A twin gearbox has a left and a right train, mirror images about a wall between them. 3,000 walls a year. Datum: y from the wall's middle plane, x to the rear, z from the shafts' level.

- Two 3 mm gear shafts pass through at x = 12.5 and 26 mm. The gears on them start at y = ±2.55 and ±7.8.
- The first gear's disc has a radius of 10.65 mm and starts at y = ±3.5.
- Two separate output shafts, 3 mm over their corners, meet at x = 39.5 with tips at y = ±0.6. Each runs in an eyelet 4 mm round and 3 long, with a 0.4 mm flange, under 9 N. The output gears start at y = ±5.5.
- Housing halves, 23 mm high, close on y = ±1. Their screws, 2.9 x 13, have heads at y = ±15.3 and seats ending at ±11, at x = 0.7, z = ±7.3. Another crosses at x = 38.5, z = -8.5.
- Motor noses, 6.1 mm round, sit at y = ±7.6, x = -4 to -2.4. Each lies in a slot 6.2 mm wide through its housing half's bulkhead, open toward the wall.

Both trains take their position from this wall, so everything on it is symmetrical and the mould parts in its middle plane. It is an ABS plate 2 mm thick with bosses on both faces.

The bosses act as spacers. They end at 2.5 and 7.65 mm, just short of the gears, and at 5 mm under the output eyelets' flanges. The middle boss is only 5.2 mm in diameter, because the first gear's disc passes 13.5 - 10.65 = 2.85 mm from that shaft's axis. That leaves about 0.2 mm.

The output bores do not go through. A 1 mm web between them stops both shafts and keeps their tips apart. The eyelets press into 3.95 mm seats.

Four posts, 5.6 mm in diameter, reach to 11 mm and hold nearly 9 mm of each front screw, its point included. The rear screw passes through a clearance hole. At the front, a tongue on each face completes the round seat of the motor's nose.

The model, in FreeCAD:

```python
"""Gearbox centre wall, drawn with z across it from the middle plane (the brief's y) and y up from the shafts' level (the brief's z). Names that end in _Y and _Z follow the brief."""

import math

import FreeCAD as App
import Part
from FreeCAD import Vector

DRAFT = 0.6
SHAFT_CLEAR = 3.4
MODULE = 0.5
PINION_TEETH = 12
WHEEL_TEETH = 42
CENTRES = MODULE * (PINION_TEETH + WHEEL_TEETH) / 2
OUTPUT_X = 39.5
MIDDLE_X = OUTPUT_X - CENTRES
CROWN_X = MIDDLE_X - CENTRES
STOP_Y = 0.5  # the web in the centre wall, on which both output shafts stop
EYELET_BORE = 3.1
EYELET_L = 3
EYELET_SEAT = 3.95  # a light fit: a gear or hub stands close before each flange, so that no eyelet can leave its seat
MOTOR_X, MOTOR_Y = -4, 7.6  # its front face and its axis
NOSE_D = 6.1
BOX_HALF = 11.5
BOX_WALL = 1.6
CENTRE_Y = 1
FRONT_SCREW_X = 0.7
FRONT_SCREW_Z = 7.3
SCREW_SPLIT_Y = 11
REAR_SCREW_X = 38.5
REAR_SCREW_Z = -8.5
TAPPING_CLEAR = 3.1
TAPPING_PILOT = 2.3
SCREW_BOSS_R = 3
SPARE_X, SPARE_Z = MIDDLE_X + 11.8, 6.5  # a spare output hole in the housing halves; the wall has no hole there, but follows their edge around it
BOSS_R = 3.2
CENTRE_STEP_BOSS_R = 2.62
OUTER_BOSS_R = 3.3
CENTRE_CROWN_BOSS_Y, CENTRE_STEP_BOSS_Y, CENTRE_OUTPUT_BOSS_Y = 2.5, 7.65, 5

UP, DOWN = Vector(0, 0, 1), Vector(0, 0, -1)


def panel(points, z, height):
    """A drafted prism on a convex outline, its points anticlockwise."""
    inset = height * math.tan(math.radians(DRAFT))
    low = [Vector(x, y, z) for x, y in points]
    high = []
    for i, point in enumerate(low):
        before = UP.cross(point - low[i - 1]).normalize()
        after = UP.cross(low[(i + 1) % len(low)] - point).normalize()
        high.append(point + (before + after) * (inset / (1 + before.dot(after))) + UP * height)
    wires = [Part.makePolygon(corners + corners[:1]) for corners in (low, high)]
    return Part.makeLoft(wires, True, True)


def disc(radius, centre, z, height, taper=DRAFT, direction=UP):
    base = Vector(centre[0], centre[1], z)
    end_radius = radius - height * math.tan(math.radians(taper))
    cone = Part.makeCone(radius, end_radius, height, base, direction)
    cone.rotate(base, UP, -90)  # keeps the seam off the wall's free edge
    return cone


BULKHEAD_X = MOTOR_X + BOX_WALL
FRONT_SCREWS = (FRONT_SCREW_X, FRONT_SCREW_Z), (FRONT_SCREW_X, -FRONT_SCREW_Z)
GEAR_SHAFTS = (CROWN_X, 0), (MIDDLE_X, 0)
WALL_REAR = (OUTPUT_X + 1.5, 3), (SPARE_X + 2.5, SPARE_Z + 2), (SPARE_X - 0.5, BOX_HALF)
NOSE_SEAT_R = NOSE_D / 2 + 0.05

front = MOTOR_X + 0.2
wall = panel(
    [(front, BOX_HALF), (front, -BOX_HALF), (REAR_SCREW_X + 2, -BOX_HALF), (REAR_SCREW_X + 2, REAR_SCREW_Z), *WALL_REAR],
    0, CENTRE_Y)
# the rear screw's boss takes the place of this corner
wall = wall.cut(Part.makeBox(5, SCREW_BOSS_R + 2, CENTRE_Y + 2, Vector(REAR_SCREW_X, -BOX_HALF - 1, -1)))
wall = wall.fuse([
    disc(OUTER_BOSS_R, (OUTPUT_X, 0), 0, CENTRE_Y),
    disc(OUTER_BOSS_R, (SPARE_X, SPARE_Z), 0, CENTRE_Y),
    disc(SCREW_BOSS_R, (REAR_SCREW_X, REAR_SCREW_Z), 0, CENTRE_Y),
]).removeSplitter()

bosses = [
    disc(BOSS_R, (CROWN_X, 0), CENTRE_Y, CENTRE_CROWN_BOSS_Y - CENTRE_Y),
    disc(CENTRE_STEP_BOSS_R, (MIDDLE_X, 0), CENTRE_Y, CENTRE_STEP_BOSS_Y - CENTRE_Y),
    disc(BOSS_R, (OUTPUT_X, 0), CENTRE_Y, CENTRE_OUTPUT_BOSS_Y - CENTRE_Y),
]
for centre in FRONT_SCREWS:
    bosses.append(disc(SCREW_BOSS_R - 0.2, centre, CENTRE_Y, SCREW_SPLIT_Y - CENTRE_Y))
# a tongue fills the bulkhead's slot and completes the seat of the motor's nose
tongue_back, tongue_half = BULKHEAD_X - 0.1, NOSE_SEAT_R - 0.05
tongue = panel(
    [(front, -tongue_half), (tongue_back, -tongue_half), (tongue_back, tongue_half), (front, tongue_half)],
    CENTRE_Y, MOTOR_Y - CENTRE_Y - 1.5)
wall = wall.fuse(bosses + [tongue]).removeSplitter()

holes = [Part.makeCylinder(NOSE_SEAT_R, -MOTOR_X, Vector(MOTOR_X, 0, MOTOR_Y), Vector(1, 0, 0))]
for d, start, centres in ((EYELET_BORE, 0, GEAR_SHAFTS), (SHAFT_CLEAR, STOP_Y, [(OUTPUT_X, 0)]), (TAPPING_CLEAR, 0, [(REAR_SCREW_X, REAR_SCREW_Z)])):
    for centre in centres:
        holes.append(disc(d / 2, centre, start, CENTRE_STEP_BOSS_Y, taper=-DRAFT))
for centre in FRONT_SCREWS:
    holes.append(disc(TAPPING_PILOT / 2 + 0.05, centre, SCREW_SPLIT_Y, SCREW_SPLIT_Y, direction=DOWN))
for hole in holes:
    wall = wall.cut(hole)
wall = wall.cut(Part.makeCylinder(EYELET_SEAT / 2, EYELET_L, Vector(OUTPUT_X, 0, CENTRE_OUTPUT_BOSS_Y - EYELET_L)))

result = wall.fuse(wall.mirror(Vector(0, 0, 0), UP)).removeSplitter()
Part.show(result)
```
